A rod seal sits in an open pocket at the front of a small air cylinder. Something must keep it there and pass the cylinder's stop load on to a circlip.

- Datum: the front face of the rod cover, which is 21.85 mm across with a 16 mm seal pocket.
- The near face of a 22 x 1 bore circlip lies 4.0 mm ahead.
- Housing bore: 22 mm, hard anodised.
- The rod, 9.96 mm, slides through and must not touch. The cover guides it.
- Load: up to 825 N from the cover at each outward stop; air at 0.7 MPa, proof 1.05, behind the seal.
- Damp air may reach it; -10 to 60 °C.
- Quantity: 6,000 a year.

The load enters near the rim and leaves near the rim, so a plain flat ring is enough. It is turned from C360 brass bar, which cuts quickly, and nickel plated against damp air.

Its 4 mm thickness fills the space between cover and circlip. The outside is 21.9 mm, a slip fit in the 22 mm bore. The hole is 10.4 mm: 0.22 mm clear of the rod all round, yet small enough to back the seal almost to the rod. At proof pressure the seal pushes with 1.05 × 123 mm² = 129 N, little beside the stop load.

Both rims have 0.3 mm chamfers, so the ring enters the housing either way round. The hole has a lead-in on one face only, and that face goes toward the circlip. Turned round, the ring would leave 0.52 mm open beside the rod at the seal, not 0.22 mm.

The model, in build123d:

```python
"""Seal support."""

from build123d import *

LEAD = 0.3  # chamfer at mouths and ends
FIT = 0.05  # play of the slip fit on each side, so it comes off the diameter twice
MOUTH_D = 22
SUPPORT_T, SUPPORT_BORE = 4, 10.4
UP = (Align.CENTER, Align.CENTER, Align.MIN)


def plain_hole(d, depth, lead=LEAD):
    CounterSinkHole(d / 2, d / 2 + lead, depth, counter_sink_angle=90)


def rims(part, *circles):
    """Circular edges about z, each named by diameter and height."""
    edges = part.edges().filter_by(GeomType.CIRCLE)
    return [e for e in edges for d, z in circles if abs(2 * e.radius - d) < 1e-3 and abs(e.arc_center.Z - z) < 1e-3]


outer_d = MOUTH_D - 2 * FIT
bore = SUPPORT_BORE
thickness = SUPPORT_T

with BuildPart() as ring:
    Cylinder(outer_d / 2, thickness, align=UP)
    chamfer(rims(ring, (outer_d, 0), (outer_d, thickness)), LEAD)
    with Locations((0, 0, thickness)):
        plain_hole(bore, thickness)

result = ring.part
```
